In the tail of a patrol robot's welded steel frame, one member on each side carries the rear casters and an electronics shelf. Distances run forward from its rear end.

- It spans 335 mm. Its front end meets the face of a 30 mm square upright; another such upright stands on its top, over the first 30 mm.
- A 30 mm square cross tube meets its inner side at 145 mm and brings the caster load: 165 N at rest, 500 N over bumps. As the casters swivel, that load acts up to 55 mm ahead of or behind the tube.
- A shelf lies on top, held by M5 screws at 60 and 290 mm.
- A floor lies underneath, held by M5 screws at 38, 90, 215 and 315 mm. The one at 38 mm also holds a 3 mm yoke under the floor, from which the rear end of a 15 kg battery's tunnel hangs.
- Shelf and floor are 30 mm apart. All screws are on the member's centreline and go in from outside.
- Road spray reaches it from below.
- 300 a year, for left and right.

Shelf and floor fix the height at 30 mm, and the frame members around it are 30 mm square steel tube, so I saw this from the same kind of tube, with a 1.5 mm wall, and weld it in.

I treat it as a beam on its two ends. With the load 55 mm ahead of the cross tube, the front end carries 500 × 200 / 335 = 299 N, which gives 299 × 0.19 = 57 Nm at the tube. The section modulus is about 1,500 mm³, so the stress is 38 MPa, low enough for welded mild steel. Shelf and battery pull down against the casters' push, so I leave them out of this sum.

A 1.5 mm wall holds barely two M5 threads, and nobody can reach a nut inside. Each screw therefore gets a 7 mm hole for a blind rivet nut, through one wall only: two on top and four below. They are drilled in a jig. As all six lie on the centreline, one part serves both sides. Powder coat goes on after welding, against the spray.

The model, in build123d:

```python
"""Middle rail: x forward, z up. Its rear end lies at x = -560, so a distance from that end is x + 560."""

from collections import namedtuple
from build123d import *

Z = Vector(0, 0, 1)
FAR = 1000
PITCH = {1.6: 0.35, 2: 0.4, 3: 0.5, 4: 0.7, 5: 0.8, 6: 1, 8: 1.25, 10: 1.5, 12: 1.75}
RIVET_NUT_D = 7  # M5 blind rivet nut
BEAM = 40
TUBE, TUBE_R = 30, 3
TUBE_WALL = {TUBE: 1.5, BEAM: 2}
MID_RAIL = (-560, -225)
Bore = namedtuple("Bore", "at along d depth tap sink")


def plain(spots, along, d, depth, sink=0):
    """Drilled holes that start at the spots."""
    return [Bore(Vector(at), Vector(along), d, depth, 0, sink) for at in spots]


def grid(xs, ys, zs):
    return [(x, y, z) for x in xs for y in ys for z in zs]


def facing(at, way, x_dir=None):
    """A place whose z axis points that way."""
    return Plane(origin=at, x_dir=x_dir, z_dir=way).location


def drill(holes):
    """Cuts the holes in the part being built; a thread is plain, at its major diameter."""
    tools = []
    for h in holes:
        core = (h.d - PITCH[h.d] if h.tap else h.d) / 2
        mouth = [(h.d / 2, -1), (h.d / 2, h.tap), (core, h.tap)] if h.tap else [(h.sink / 2, -1), (h.sink / 2, 0), (core, h.sink / 2 - core)] if h.sink else [(core, -1)]
        outline = Wire.make_polygon([(r, 0, z) for r, z in [(0, -1), *mouth, (core, h.depth), (0, h.depth + 0.6 * core)]])
        tools.append(facing(h.at, h.along) * Solid.revolve(Face(outline), 360, Axis.Z))
    add(tools, mode=Mode.SUBTRACT)


def oblong(length, width, radius=0, spots=((0, 0),), plane=Plane.XY):
    """Rectangles at the spots, with round corners or fully round ends."""
    with BuildSketch(plane) as sketch:
        with Locations(*[tuple(s)[:2] for s in spots]):
            if 2 * radius >= min(length, width):
                SlotOverall(max(length, width), min(length, width), rotation=0 if length > width else 90)
            elif radius:
                RectangleRounded(length, width, radius)
            else:
                Rectangle(length, width)
    return sketch.sketch


def far_behind(sketch):
    return Pos(sketch.faces()[0].normal_at() * -FAR) * sketch


def cut(sketch, depth=None):
    """Takes the sketch out of the part being built, to a depth or right through."""
    extrude(sketch if depth else far_behind(sketch), depth or 2 * FAR, mode=Mode.SUBTRACT)


SHELF_SCREW_X = (-500, -270)
FLOOR_SCREW_X, YOKE_SCREW_X = (-470, -345, -245), -522
MID_RAIL_HOLES = plain(grid(SHELF_SCREW_X, [0], [TUBE / 2]), -Z, RIVET_NUT_D, 4) + plain(grid((*FLOOR_SCREW_X, YOKE_SCREW_X), [0], [-TUBE / 2]), Z, RIVET_NUT_D, 4)
span = MID_RAIL
holes = MID_RAIL_HOLES
size = TUBE

with BuildPart() as tube:
    extrude(oblong(size, size, TUBE_R, plane=Plane.YZ.offset(span[0])), span[1] - span[0])
    cut(oblong(size - 2 * TUBE_WALL[size], size - 2 * TUBE_WALL[size], TUBE_R - TUBE_WALL[size], plane=Plane.YZ))
    if holes:
        drill(holes)

result = tube.part
```
